Between its wheels, a robot's rubber belt needs support so that it does not fold up on a step's edge. This part turns freely on a fixed axle and carries the belt's inner face.

- Axle: aluminium 6061-T6, not anodised, 12 mm across, between plates 44 mm apart.
- The belt's inner face runs 22 mm from the axle's middle. The belt is 42 wide.
- Along the belt's middle runs a row of horns, 12 wide and 5 high, which must pass freely.
- Load: about 55 N in steady running, and 270 N for moments on an edge.
- Belt speed: 0.55 m/s.
- Dust, and no lubrication. 140 a year.

No grease and plenty of dust: I let acetal run straight on the axle, which saves two ball bearings in every roller. But the axle as drawn is bare aluminium, and grit that beds into the acetal would score it. Before it is made, the axle must be given a hard-anodised layer 0.025 mm thick; this brings it to about 12.03 mm across and still leaves 0.17 mm of play in the bore. At the bore the speed is 0.55 x 12 / 44 = 0.15 m/s. Steady pressure is 55 / (12 x 23) = 0.2 MPa, and an edge raises it to 1 MPa only briefly.

The roller is 44 mm across, as the belt's line asks, and 43 wide, which leaves 1 mm between the plates. A groove 13 wide and 6 deep takes the horns with 0.5 mm at each side and 1 mm at the tip.

Both ends are recessed 10 mm deep, to 36 mm across. That leaves a 23 mm bearing length under the middle and a 4 mm rim to carry the belt's edges. The bore is 12.2 mm, so that it stays free in the cold, when the plastic shrinks more than the axle: by 12 x 0.00009 x 40 = 0.04 mm over 40 degrees. Rim, groove and bore are turned in one chucking and run true to each other; 1.5 mm chamfers spare the belt.

The model, in FreeCAD:

```python
"""Roller."""

import FreeCAD as App
import Part
from FreeCAD import Vector

HORN_W = 12
HORN_H = 5
POCKET_W = HORN_W + 1
POCKET_H = HORN_H + 1
SPACER_D = 12
SPACER_L = 44
ROLLER_D = 44


def half_section(*corners):
    """The half section of a round piece from (diameter, z) corners; a third number is the corner's chamfer."""
    spots, points = [Vector(c[0] / 2, 0, c[1]) for c in corners], []
    for i, (corner, here) in enumerate(zip(corners, spots)):
        near = (spots[i - 1], spots[(i + 1) % len(spots)])
        points += [here + (p - here).normalize() * corner[2] for p in near] if len(corner) > 2 else [here]
    return Part.Face(Part.makePolygon(points + points[:1]))


width, bore, groove = SPACER_L - 1, SPACER_D + 0.2, ROLLER_D - 2 * POCKET_H
near, far = (width - POCKET_W) / 2, (width + POCKET_W) / 2
section = half_section((36, 0, 0.5), (ROLLER_D, 0, 1.5), (ROLLER_D, near), (groove, near), (groove, far), (ROLLER_D, far), (ROLLER_D, width, 1.5),
                       (36, width, 0.5), (36, width - 10), (bore, width - 10, 0.5), (bore, 10, 0.5), (36, 10))

result = section.revolve(Vector(0, 0, 0), Vector(0, 0, 1), 360)
Part.show(result)
```
